The swinging jaw of our locking pliers pushes a nut or pipe up into a fixed 60° V. Dimensions are in mm from its own pivot, x rearward, y up, with the jaw open for small work.

- The V's point is at (−72, 26.6) and it opens downward. Work runs from 10 mm hexagons to 26.7 mm pipe, and the jaw turns 22° between the locked positions for 10 and 28 mm.
- Pivot: a 5.85 rivet between walls 6.3 apart, loaded with 6.2 kN.
- Moving handle: a second 5.85 rivet at (4, −38), also between walls 6.3 apart. It drives the jaw with 5.1 kN, to give 2,000 N on the work.
- A return spring of 0.8 wire hooks on at (6, −15) and pulls rearward.
- The handle's opening swing must end against this jaw, near (6, −49).

The gripping end has to pass a 10 mm gap, at 45 HRC or more. Expect dirt and occasional oil. Quantity: 20,000 a year.

The jaw meets each size of work at a different angle, so its nose is round. Six tooth crests, turned 17° from one to the next, cover 85° against the 22° of swing.

It is a 42CrMo4 drop forging at 53 HRC, drilled, reamed and broached after forging. The sides that run between the walls are ground.

- The plate is 6 mm thick, which leaves 0.15 mm a side in both 6.3 mm gaps.
- The nose thickens to 9 mm for a broader bite and still passes the 10 mm gap.
- Both pivot holes are 6 mm, for 0.15 mm of play on the rivets.
- Round the spring's 3 mm eye, the plate thins to 3 mm so that a short, small hook can pass through.
- A heel below the second pivot meets the handle's edge and ends the opening swing.

A shallow panel is sunk 0.6 mm into each side of the shank.

CAD program (CadQuery, mm):

```python
"""Moving jaw."""

import math

import cadquery as cq

PIVOT_A, PIVOT_B = (0, 0), (4, -38)
SPRING_EYE = (6, -15)
PLATE, PAD, EYE_WEB = 6, 9, 3
DRAFT, STEP_DRAFT, EDGE_R, STEP_R = 5, 35, 0.8, 1.5
PANEL, PANEL_DEPTH = [(-7, -3.5, 1.5), (7, -3.5, 1.5), (7, 3.5, 1.5), (-7, 3.5, 1.5)], 0.6
MOVING_PANEL = cq.Location((-32, -26, 0), (0, 0, 1), 25)
LUG = [(5, -8.5, 3), (9.6, 4.5, 7), (-3.4, 9.2, 7), (-12.7, -7, 8)]
JAW_HEEL = [(6.45, -49.1, 1)]  # the cut edge of the open handle's back lands on it
MOVING_JAW = [*LUG, (-52.5, -25, 4), (-72.8, -7.5, 7.5), (-80.3, -12, 3), (-74, -25, 25), (-58.5, -40.5, 9), (-27, -34.8, 55), *JAW_HEEL, (12.3, -35, 6.5), (4.8, -27.5, 8), (11, -15.5, 6)]
MOVING_WEB = [(-48, -20, 4), (-58, -32.5, 6), (-71.5, -18.8, 6), (-83, -21.5, 4), (-83, -55, 4), (25, -55, 4), (25, 15, 4), (-48, 15, 4)]
EYE_RELIEF, EYE_RELIEF_R, EYE_D = (9, -19.3), 8.7, 3
TOOTH_PITCH, TOOTH_DEPTH, TOOTH_LAND = 2.1, 0.9, 0.3
NOSE_TEETH = (cq.Location((-68.7, -11.5, 0), (0, 0, 1), 145.5), 5, 17)  # where the row starts, its number of gaps, and the degrees that it turns at each crest
PIVOT_D = 6


def outline(points, plane="XY"):
    """A closed line through (x, y, corner radius) points."""
    line = cq.Workplane(plane)
    corners = [cq.Vector(x, y, 0) for x, y, _ in points]
    for i, (corner, (_, _, radius)) in enumerate(zip(corners, points)):
        before = (corners[i - 1] - corner).normalized()
        after = (corners[(i + 1) % len(corners)] - corner).normalized()
        half = before.getAngle(after) / 2
        start = corner + before * (radius / math.tan(half))
        middle = corner + (before + after).normalized() * (radius / math.sin(half) - radius)
        end = corner + after * (radius / math.tan(half))
        line = line.lineTo(start.x, start.y) if i else line.moveTo(start.x, start.y)
        line = line.threePointArc((middle.x, middle.y), (end.x, end.y))
    return line.close()


def relief(profile, thickness):
    """The step that thins a forging within a profile to a thickness."""
    step = profile.extrude(PAD / 2, taper=-STEP_DRAFT).faces("<Z").edges().fillet(STEP_R)
    return step.translate((0, 0, thickness / 2))


def serration(start, gaps, turn=0):
    """The outline that cuts a row of teeth."""
    gap = [(TOOTH_LAND / 2, 0), (TOOTH_PITCH / 2, TOOTH_DEPTH), (TOOTH_PITCH - TOOTH_LAND / 2, 0)]
    crests = [start]
    for _ in range(gaps):
        crests.append(crests[-1] * cq.Location((TOOTH_PITCH, 0, 0), (0, 0, 1), turn))
    places = [(crests[-1], (2, -2)), (crests[gaps // 2], (0, -4)), (start, (-2, -2))]
    places += [(crest, p) for crest in crests[:-1] for p in gap]
    return [(crest * cq.Location((x, y, 0))).toTuple()[0][:2] for crest, (x, y) in places]


# Half of the jaw before its teeth and holes are cut, with the plate at its ground thickness; the dies part at z = 0
jaw = outline(MOVING_JAW).extrude(PAD / 2, taper=DRAFT).cut(relief(outline(MOVING_WEB), PLATE))
jaw = (
    jaw.faces()
    .filter(lambda f: f.BoundingBox().zmin < 0.1 < f.BoundingBox().zmax)
    .edges()
    .filter(lambda e: e.BoundingBox().zmin > 0.1)
    .fillet(EDGE_R)
)
jaw = jaw.cut(relief(outline(PANEL, cq.Plane(MOVING_PANEL)), PLATE - 2 * PANEL_DEPTH))
jaw = jaw.cut(relief(cq.Workplane().center(*EYE_RELIEF).circle(EYE_RELIEF_R), EYE_WEB))
jaw = jaw.mirror("XY", union=True)

teeth = cq.Workplane().polyline(serration(*NOSE_TEETH)).close().extrude(PAD, both=True)
pivots = cq.Workplane().pushPoints([PIVOT_A, PIVOT_B]).circle(PIVOT_D / 2).extrude(PAD, both=True)
spring_eye = cq.Workplane().center(*SPRING_EYE).circle(EYE_D / 2).extrude(PAD, both=True)

result = jaw.cut(teeth).cut(pivots).cut(spring_eye)
```
